We need the driven pulley for the base joint of a robot arm. It turns the input shaft of a hollow reducer at up to 3,840 rpm, with 3.6 N m rated and about 10 N m at peak.

Take the shaft's end face as z = 0, with the pulley below it. The shaft has a 46 mm bore and four M4 threads, 7 mm deep, on a 55 mm circle. The belt is HTD 5M, 15 mm wide and 72 teeth long, and its middle runs at z = −9. The motor pulley has 32 teeth and flanges, and the stage must slow the motor 1.5 to 1.

A cable tube 43 mm across passes right through the middle and must not be touched. It runs indoors, under a cover. We make 20 a year.

A ratio of 1.5 from 32 teeth asks for 48, which makes the pulley 75.3 mm across. It is turned from 6061-T6, and then the grooves and holes are milled. Anodising protects the teeth from wear.

The face is 18 mm wide, 1.5 mm more than the belt at each side. The motor pulley's flanges already guide the belt, so this one needs none and stays a plain disc.

A 45.97 mm spigot, 3 mm long, centres it in the shaft's bore. The 44 mm hole leaves 0.5 mm all round the cable tube. Four M4 screws pass through the full width. At a modest 3 kN each they hold 4 × 3,000 × 0.15 × 0.0275 = 50 N m by friction, five times the peak, so no key is needed. About 5.7 mm of metal stays between the screw holes and the groove roots.

The part in CadQuery (millimetres):

```python
"""J1 pulley."""

import math
import cadquery as cq

CLEARANCE = {4: 4.5}

# high-torque size 40, 80 to 1, 268 N m
bore, in_pcd, in_count, in_screw = 46, 55, 4, 4

pitch, driven, face = 5, 48, 18
pitch_line, groove, depth = 0.57, 3.2, 2.2  # pitch line over the teeth, groove diameter, groove depth
HTD_TIP = 0.5
PULLEY_SPIGOT = 3

pitch_radius = driven * pitch / (2 * math.pi)
pulley_d = round(2 * (pitch_radius - pitch_line), 1)


def polar(r, angle, centre=(0, 0)):
    return centre[0] + r * math.cos(math.radians(angle)), centre[1] + r * math.sin(math.radians(angle))


def tangents(corners):
    """The straight runs of an outline that goes anticlockwise round circles (u, v, r); r < 0 is a hollow corner."""
    runs = []
    for (u0, v0, r0), (u1, v1, r1) in zip(corners, corners[1:] + corners[:1]):
        out = math.degrees(math.atan2(v1 - v0, u1 - u0) - math.acos((r0 - r1) / math.hypot(u1 - u0, v1 - v0)))
        runs.append((polar(r0, out, (u0, v0)), polar(r1, out, (u1, v1)), out))
    return runs


def prism(start, end, corners):
    """Extrudes an outline along z."""
    runs = tangents(corners)
    outline = cq.Workplane("XY", origin=(0, 0, start)).moveTo(*runs[0][0])
    for (_, stop, out), (after, _, next_out), (u, v, r) in zip(runs, runs[1:] + runs[:1], corners[1:] + corners[:1]):
        sweep = (next_out - out) % 360 if r > 0 else -((out - next_out) % 360)
        outline = outline.lineTo(*stop).threePointArc(polar(r, out + sweep / 2, (u, v)), after)
    return outline.close().extrude(end - start)


def groove_corners(turn):
    """The HTD groove: a round root, and flanks that open out into rounded tips."""
    tip, rim = HTD_TIP, pulley_d / 2
    root_at, tip_at, apart = rim - depth + groove / 2, rim - tip + 0.02, groove / 2 + tip + 0.01
    angle = math.degrees(math.acos((root_at ** 2 + tip_at ** 2 - apart ** 2) / (2 * root_at * tip_at)))
    return [
        (*polar(tip_at, turn - angle), tip),
        (*polar(root_at, turn), -groove / 2),
        (*polar(tip_at, turn + angle), tip),
    ]


pulley_teeth = [corner for k in range(driven) for corner in groove_corners(360 * k / driven)]

spigot, inner = bore - 0.03, bore - 2
pulley_profile = [
    (inner / 2, -face),
    (pulley_d / 2, -face),
    (pulley_d / 2, 0),
    (spigot / 2, 0),
    (spigot / 2, PULLEY_SPIGOT - 0.3),
    (spigot / 2 - 0.3, PULLEY_SPIGOT),
    (inner / 2, PULLEY_SPIGOT),
]

pulley_holes = (
    cq.Workplane("XY", origin=(0, 0, -face))
    .polarArray(in_pcd / 2, 0, 360, in_count)
    .circle(CLEARANCE[in_screw] / 2)
    .extrude(face)
)

pulley = (
    cq.Workplane("XZ")
    .polyline(pulley_profile)
    .close()
    .revolve(360, (0, 0, 0), (0, 1, 0))
    .intersect(prism(-face, PULLEY_SPIGOT, pulley_teeth))
    .cut(pulley_holes)
)

result = pulley
```
